- Closes the left end of an indoor switchgear cabinet, 800 mm deep and 1,336 mm high, and ties its gas tank to the frame.
- Datum: front lower corner of the inner face; y runs back, z up, in mm.
- The tank's end lies on the inner face. Its four M10 studs, 16 long, stand at y 270 and 765, z 713 and 1,300. Each has a weld collar 12.5 across and 1.5 high.
- Frame sheets, 2 thick, meet the inner face. Fixing points: floor y 353 and 513, z 11; cable wall y 437, z 59, 107, 426, 473; rear sheet y 782, z 150 and 470; partition y 222, z 677; post y 36, z 300 and 985.
- A pocket outside ends 24 from the inner face, fixed at y 54, z 790 and 935.
- An earth lead leaves at y 122, z 58.
- The enclosure is IP40: no 1 mm wire may enter.
- The tank's weight stands on cross walls.
- The outside stays in view.
- 120 a year.

The inner face has to be flat, because tank, floor, walls and post all lie against it. So all four edges fold outward.

- **Rims, 25 mm.** They reach past the pocket, which ends 24 mm out, and the studs, which end 16 mm out. The top rim ends in a 14 mm lip, which is folded before the rim that carries it.
- **Material.** 304 needs no paint. Galvanised sheet would show bare cut edges.
- **Thickness, 2 mm.** With the 2 mm frame sheets it makes a 4 mm grip, so one size of 5 mm rivet serves every riveted joint.
- **Stud holes, 13 mm.** They clear the 12.5 mm weld collars, which end within the sheet's thickness. In an 11 mm hole the sheet would ride on the collars and stand off the tank. But the face of an M10 nut, 14.6 mm across, bears on only 0.8 mm round a 13 mm hole. Each stud therefore has a plain M10 washer, 20 mm across and 2 mm thick, under its nut, which bears on 3.5 mm all round. Sheet, washer and nut take 12.4 mm of the stud's 16 mm.
- **Other openings.** The earth lead has a slot of 14 x 50 mm. There are also a spare rivet hole, two 9 mm holes in the bottom rim and a row of 6 mm holes in each upright rim. Left bare, the slot would stay open round the earth lead by far more than 1 mm, and the sheet would miss IP40. So a 3 mm rubber sheet, 30 x 64 mm, is glued over the slot inside, and overlaps it by 7 mm or more all round. Its slit is cut no longer than the lead is wide, so that the lips stretch round the lead and leave no gap for a 1 mm wire.

Laser and brake make it without a tool of its own, which 120 a year wouldn't repay.

CAD program (build123d, mm):

```python
"""Left end sheet."""

from functools import cache
from math import atan2, cos, degrees, dist, radians, sin
from build123d import *

def polar(radius, angle, centre=(0, 0)):
    return centre[0] + radius * cos(radians(angle)), centre[1] + radius * sin(radians(angle))


def heading(start, end):
    return degrees(atan2(end[1] - start[1], end[0] - start[0]))


DEPTH = 800
DECK = 1336
SHEET = 2
RIM = 25
RIVET_HOLE = 5.2
CLEARANCE = {4: 4.5, 5: 5.5, 6: 6.6, 8: 9, 10: 11, 12: 14}  # through holes for screws
TRIM_HOLE, TRIM_X, TRIM_HOLES_Z = 6, -14, (41, 142, 433, 724, 1015, 1306)
EARTH_EXIT, SPARE_HOLE, FOOT_HOLES_Y = (122, 58), (270, 696), (200, DEPTH - 200)
TANK_STUDS = [(y, z) for y in (270, 765) for z in (713, 1300)]
FLOOR_RIVETS = [(353, 11), (513, 11)]
WALL_RIVETS = [(437, z) for z in (59, 107, 426, 473)]
REAR_RIVETS = [(782, z) for z in (150, 470)]
PARTITION_RIVETS = [(222, 677)]
END_POST_RIVETS = [(36, z) for z in (300, 985)]
END_RIVETS = FLOOR_RIVETS + WALL_RIVETS + REAR_RIVETS + PARTITION_RIVETS + END_POST_RIVETS
POCKET_RIVETS = [(54, 790), (54, 935)]
WAYS = {"X": (1, 0, 0), "Y": (0, 1, 0), "Z": (0, 0, 1)}
CUT = Mode.SUBTRACT


def across(axis, at):
    """The sketch plane square to an axis. Its coordinates are y, z for X; x, z for Y; x, y for Z."""
    return {"X": Plane.YZ.offset(at), "Y": Plane.XZ.offset(-at), "Z": Plane.XY.offset(at)}[axis]


def outline(corners):
    """A sketch through corners (a, b) or (a, b, radius)."""
    with BuildSketch() as sketch:
        with BuildLine():
            Polyline(*[c[:2] for c in corners], close=True)
        make_face()
        for radius in sorted({c[2] for c in corners if len(c) > 2}):
            spots = [c[:2] for c in corners if c[2:] == (radius,)]
            fillet([v for v in sketch.vertices() if any(dist((v.X, v.Y), s) < 1e-4 for s in spots)], radius)
    return sketch.sketch


def circles(places, d):
    with BuildSketch() as sketch:
        with Locations(*places):
            Circle(d / 2)
    return sketch.sketch


def windows(places, width, height, radius=0):
    with BuildSketch() as sketch:
        with Locations(*places):
            RectangleRounded(width, height, radius) if radius else Rectangle(width, height)
    return sketch.sketch


def pull(sketch, axis, start, end, mode=Mode.ADD):
    """Extrudes a sketch along an axis."""
    extrude(across(axis, start) * sketch, amount=end - start, dir=WAYS[axis], mode=mode)


def drill(axis, d, start, end, places=((0, 0),)):
    pull(circles(places, d), axis, start, end, CUT)


def fold(axis, line, t, start, end, radius=None):
    """Sheet of thickness t, bent along its middle line about the axis; the inside radius is t if not given."""
    radius = radius or t
    ways = [heading(a, b) for a, b in zip(line, line[1:])]
    sides = {1: [], -1: []}
    for point, before, after in zip(line, ways[:1] + ways, ways + ways[-1:]):
        bend = (after - before + 180) % 360 - 180
        for side, corners in sides.items():
            corner = polar(side * t / 2 / cos(radians(bend / 2)), before + bend / 2 + 90, point)
            corners.append((*corner, radius if bend * side > 0 else radius + t) if bend else corner)
    pull(outline(sides[1] + sides[-1][::-1]), axis, start, end)


def end_sheet_blank():
    m = SHEET / 2
    fold("Z", [(-RIM, m), (-m, m), (-m, DEPTH - m), (-RIM, DEPTH - m)], SHEET, 4, DECK - 4)
    fold("Y", [(-RIM, m), (-m, m), (-m, DECK - m), (m - RIM, DECK - m), (m - RIM, DECK - 14)], SHEET, 4, DEPTH - 4)
    drill("X", 13, -SHEET, 0, TANK_STUDS)  # clear of the weld collars; a plain washer goes under each nut
    drill("X", RIVET_HOLE, -SHEET, 0, [*END_RIVETS, SPARE_HOLE])
    drill("Z", CLEARANCE[8], 0, SHEET, [(TRIM_X, y) for y in FOOT_HOLES_Y])
    drill("Y", TRIM_HOLE, 0, DEPTH, [(TRIM_X, z) for z in TRIM_HOLES_Z])
    pull(windows([EARTH_EXIT], 14, 50, 3), "X", -SHEET, 0, CUT)  # way out for the earth lead; a slit rubber sheet covers it inside


@cache
def make_left_end_sheet():
    with BuildPart() as part:
        end_sheet_blank()
        drill("X", RIVET_HOLE, -SHEET, 0, POCKET_RIVETS)
    return part.part


result = make_left_end_sheet()
```
